Behind the main deck of a robot's base a strip stays open round the legs of a tall frame. Design its cover. It also steadies the frame: with the head strapped in a van, the two ties below push up to 1,000 N fore or aft between them.

From the base's middle, x across, y rearward:
- main deck's edge at y = 167, with a foam strip under the seam
- base's outside: 360 wide, rear at y = 262, corners R15
- legs 40 × 20 at (±122, 249.5), already standing and joined by a bar at the top
- M4 threads: ties on the legs at (±122, 227.7), rails at (±167, 203) and (±167, 230)
- two aerial sockets, 6.35 thread, at (±40, 249.5)
- one 22 mm sealed socket at (-100, 196)

Disinfectant may drip here. We build 500 a year.

Since the legs are joined at the top, a plate with closed holes could never go on. The two cut-outs are therefore open to the rear: the plate comes down in front of the frame and slides back. They are 42 wide, 1 mm clear of the leg on each side. Left bare, they would let disinfectant run down the legs into the base: 1 mm stays open at the front and sides of each leg, and 2.5 mm behind it up to the base's rear face. The assembly drawing therefore calls for a 5 mm bead of neutral-cure silicone all round each leg, laid once the plate is screwed down and smoothed flush with the base's rear face. To take the plate off again, the bead is cut, and a new one is laid afterwards.

It is 1.5 mm DC01, laser-cut flat, 360 × 93.5, with edges broken 0.25 and a powder coat. The front edge leaves a 1.5 seam over the foam.

Each tie pushes up to 500 N on an M4 screw. On 4 × 1.5 mm of sheet that is 83 MPa, and 8.5 mm of metal remains between hole and cut-out. Four rail screws pass the force on to the base. The aerial sockets get 6.6 holes and the large socket 22.3.

The model, in CadQuery:

```python
"""Rear deck."""

import cadquery as cq

BASE_W, BASE_L, CORNER_R = 360, 524, 15
SKIN = 1.2  # shell, frame and head sheet
EDGE_BREAK = 0.25  # on cut edges that a hand meets
DECK_T = 1.5
DECK_REAR_Y = 167
DECK_SEAM = 1.5
RAIL_X = 167
DECK_SCREW_Y = (-131, 25, 203, 230)
INNER_X = BASE_W / 2 - SKIN
CLEAR = {3: 3.4, 4: 4.5, 5: 5.5, 6: 6.6}  # clearance holes
ANTENNA_X = 40
SMA_HOLE = 6.6
FRAME_W = 284
FRAME_Y = 249.5
TUBE_W = 40
TUBE_D = 20
LEG_X = FRAME_W / 2 - TUBE_W / 2
TIE_Y = FRAME_Y - TUBE_D / 2 - INNER_X + RAIL_X  # a lug on each leg is screwed to the rear deck
FOGGER_Y = 59
LEAD_AT = (-100, 137)
DECK_SCREWS = [(s * RAIL_X, y) for y in DECK_SCREW_Y for s in (1, -1)]
FOGGER_SOCKET_AT = (LEAD_AT[0], LEAD_AT[1] + FOGGER_Y)
ANTENNAS = [(s * ANTENNA_X, FRAME_Y) for s in (1, -1)]  # Wi-Fi, 4G


def pair(x, y=0):
    return [(x, y), (-x, y)]


front = DECK_REAR_Y + DECK_SEAM
part = (
    cq.Workplane("XY")
    .moveTo(0, (front + BASE_L / 2) / 2)
    .rect(BASE_W, BASE_L / 2 - front)
    .extrude(DECK_T)
    .edges("|Z and >Y")
    .fillet(CORNER_R)
)
legs = (
    cq.Workplane("XY")
    .pushPoints(pair(LEG_X, FRAME_Y + TUBE_D / 2))
    .rect(TUBE_W + 2, 2 * TUBE_D + 2)  # a bead of silicone seals the gap round each leg
    .extrude(DECK_T)
)
part = part.cut(legs).faces("|Z").edges().chamfer(EDGE_BREAK)

result = (
    part.copyWorkplane(cq.Workplane("XY", origin=(0, 0, DECK_T)))
    .pushPoints(DECK_SCREWS[4:] + pair(LEG_X, TIE_Y))
    .hole(CLEAR[4])
    .pushPoints(ANTENNAS)
    .hole(SMA_HOLE)
    .pushPoints([FOGGER_SOCKET_AT])
    .hole(22.3)
)
```
